A rotomoulded tank can't be given a good thread, so each of its two filler openings gets a separate threaded neck. Datum: the top of the tank's own neck, on its axis; z up, in mm.

- The tank is HDPE. Its neck is 124 across outside, with a 7 mm rounded upper edge.
- The opening is 104 wide. A strainer hangs in it by a flange 110 across and 3 thick, which lies on the datum.
- The screw cap has a 134 mm internal thread of 3 mm pitch, from z 0.5 down to −18.
- In the cap is a flat rubber washer, 116 to 131 across and 2 thick, which must seal all round.
- The joint to the tank must be permanent and tight against sloshing crop chemicals.
- 10,000 a year.

A permanent, tight joint to HDPE means welding, and welding means the same plastic. The neck is therefore an HDPE sleeve, fully round so that it can be spun onto the tank's neck. It is moulded, and its thread is then chased to size.

The bore is 124.7 mm at the foot, so the sleeve starts easily. It narrows to 123 mm at z −7, and opens again to 124 mm at the rim; in the mould, a core from each end meets at this waist. A plain taper from 124.7 mm to 124 mm at the rim would never close on the tank's neck: that has its full 124 mm only below the rounded edge, from z −7 down, and there such a bore is still 124.2 mm or more. With a gap of at least 0.1 mm all round, nothing would rub, melt or seal. With the waist, the sleeve bites over some 15 mm of height, by up to 0.5 mm a side. Even so, the weld depends on how true the tank's neck is, and needs a leak test.

The outside is 134 mm for the thread, which runs from just below the datum to z −19, 1 mm beyond the end of the cap. Under its root 3.2 mm of wall or more remain before welding. A 137 mm collar stiffens the foot.

The sealing rim stands at z 4, 1 mm above the strainer's flange, so the strainer can't hold the cap off it. The rim is 2.9 mm wide, narrow enough for a hand-tightened cap to squeeze the rubber.

CAD program (FreeCAD, mm):

```python
"""Filler neck. A threaded sleeve, spin-welded over the tank's neck."""

import FreeCAD as App
import Part
from FreeCAD import Vector


def turned(profile):
    """A profile (radius, height) revolved about the z axis."""
    points = [Vector(radius, 0, height) for radius, height in profile]
    section = Part.Face(Part.makePolygon(points + points[:1]))
    return section.revolve(Vector(0, 0, 0), Vector(0, 0, 1), 360)


STOCK = 0.4  # left on the moulded blank's outside for chasing the thread
NECK_D = 124
CAP_THREAD = 134
NECK_RIM = 4
NECK_COLLAR = -24
NECK_FOOT = -29
NECK_EDGE = 7  # rounded upper edge of the tank's neck; the bore's waist bites just below it
cast = False

r, bore = CAP_THREAD / 2 + STOCK * cast, NECK_D / 2
neck = turned([(bore + 0.35, NECK_FOOT), (CAP_THREAD / 2 + 1.5, NECK_FOOT), (CAP_THREAD / 2 + 1.4, NECK_COLLAR), (r + 0.2 * cast, NECK_COLLAR), (r, -0.5),
               (bore + 3, -0.5), (bore + 2.9, NECK_RIM), (bore - 0.02, NECK_RIM), (bore - 0.5, -NECK_EDGE)])

result = neck
Part.show(result)
```
